Design the gear that drives a crankshaft in a robot joint reducer. It turns in a 45 mm round pocket; take the pocket's floor as zero and stay below 9, since the robot's arm begins at 10.

The driving pinion has 12 teeth of module 1, 20 degrees, profile shift 0.43, 14.8 over the tips. Its axis is 27.5 away and its full teeth reach from -0.5 to 7. We need 3.5:1. A second gear meshes on the pinion's far side.

The crank's spline has ten teeth of module 1, 20 degrees, 2.135 thick on the 10 mm pitch circle, 9.6 at the root and 11.8 over the tips, one of them topped at 5.45 from the axis. Gears are sorted to it after hardening, for 0.01 to 0.02 of play. Circlips on the crank fill 0 to 1 and 6 to 7, with lugs out to radius 8.6.

In a collision the gear passes 10.3 N m, about 490 N at the teeth. Both cranks must stay in step, so a fitter must not be able to put a gear on wrongly, and its teeth must be true to its bore within 0.05 degrees. Grease, 10,000 a year.

3.5 times 12 gives 42 teeth, and a profile shift of 0.1 sets them to the 27.5 mm centres. At 44.2 over the tips, the gear has 0.4 mm all round in its pocket.

490 N on teeth 5.5 wide is 89 N per mm² of width times module, or somewhat over 200 MPa at the root, easy for carburised 16MnCr5. The circlips leave only 5 mm for the hub, so a recess 0.5 deep and 23 across takes the upper clip while the teeth keep their width.

One space of the bore is shallow, 5.55 from the axis. The crank's topped tooth enters it with 0.1 to spare, and a full tooth at 5.9 does not, so the gear fits in one position. A gear tooth stands in line with that space.

The blank is turned from bar, the spline broached, and the teeth hobbed in time with it. Quenching on a splined plug keeps the bore in shape, and the faces are ground last.

CAD program (CadQuery, mm):

```python
"""Crank gear. Zero is its underside, 1 above the pocket's floor; the recess is on top."""

from math import acos, cos, degrees, pi, radians, sin, tan
import cadquery as cq

MASTER_TOOTH = 5.45  # this tooth is topped; only it enters the hub's shallow space, so a gear goes on in one position
MASTER_SPACE = MASTER_TOOTH + 0.1
PRESSURE_ANGLE = 20
MODULE = 1
BACKLASH = 0.03  # off each gear
GEAR_TEETH = 42
GEAR_SHIFT = 0.1
GEAR_D = 44.2
GEAR_W = 5.5
HUB_RECESS_D = 23
HUB_RECESS = 0.5
SPLINE_MODULE = 1
SPLINE_TEETH = 10
SPLINE_SHIFT = 1.05  # with the thinning below, it makes the bore's spaces 2.155 wide on the pitch circle
SPLINE_THINNING = 0.18
HUB_MINOR_D = 10
HUB_MAJOR_D = 12.2


def polar(r, angle):
    return r * cos(radians(angle)), r * sin(radians(angle))


def half_tooth(r, module, teeth, shift, backlash):
    """Half the angle that an involute tooth covers at radius r."""
    alpha = radians(PRESSURE_ANGLE)
    base_r = module * teeth / 2 * cos(alpha)
    roll = acos(min(base_r / r, 1))
    thickness = module * (pi / 2 + 2 * shift * tan(alpha)) - backlash
    return degrees(thickness / (module * teeth) + tan(alpha) - alpha - tan(roll) + roll)


def toothed(module, teeth, shift, tip_d, backlash, root_d=None):
    """An involute outline with a space on +X."""
    root_r = root_d / 2 if root_d else module * (teeth / 2 + shift - 1.25)
    tip_r = tip_d / 2
    radii = [root_r + (tip_r - root_r) * (k / 5) ** 1.5 for k in range(6)]
    flank = [(r, half_tooth(r, module, teeth, shift, backlash)) for r in radii]
    pitch, foot = 360 / teeth, flank[0][1]
    outline = cq.Workplane("XY").moveTo(*polar(root_r, pitch / 2 - foot))
    for k in range(teeth):
        middle = (k + 0.5) * pitch
        rising = [polar(r, middle - angle) for r, angle in flank]
        falling = [polar(r, middle + angle) for r, angle in reversed(flank)]
        outline = (
            outline.spline(rising[1:], includeCurrent=True)
            .threePointArc(polar(tip_r, middle), falling[0])
            .spline(falling[1:], includeCurrent=True)
            .threePointArc(polar(root_r, middle + pitch / 2), polar(root_r, middle + pitch - foot))
        )
    return outline.close()


def hub_spline():
    """The splined bore of a crank gear, with its shallow master space on +Y."""
    beyond = (
        cq.Workplane("XY")
        .box(HUB_MAJOR_D, HUB_MAJOR_D, GEAR_W, centered=(True, False, False))
        .translate((0, MASTER_SPACE, 0))
    )
    return (
        toothed(SPLINE_MODULE, SPLINE_TEETH, SPLINE_SHIFT, HUB_MAJOR_D, SPLINE_THINNING, HUB_MINOR_D)
        .extrude(GEAR_W)
        .cut(beyond)
    )


recess = cq.Workplane("XY").workplane(offset=GEAR_W - HUB_RECESS).circle(HUB_RECESS_D / 2).extrude(HUB_RECESS)

result = (
    toothed(MODULE, GEAR_TEETH, GEAR_SHIFT, GEAR_D, BACKLASH)
    .extrude(GEAR_W)
    .cut(hub_spline())
    .cut(recess)
)
```
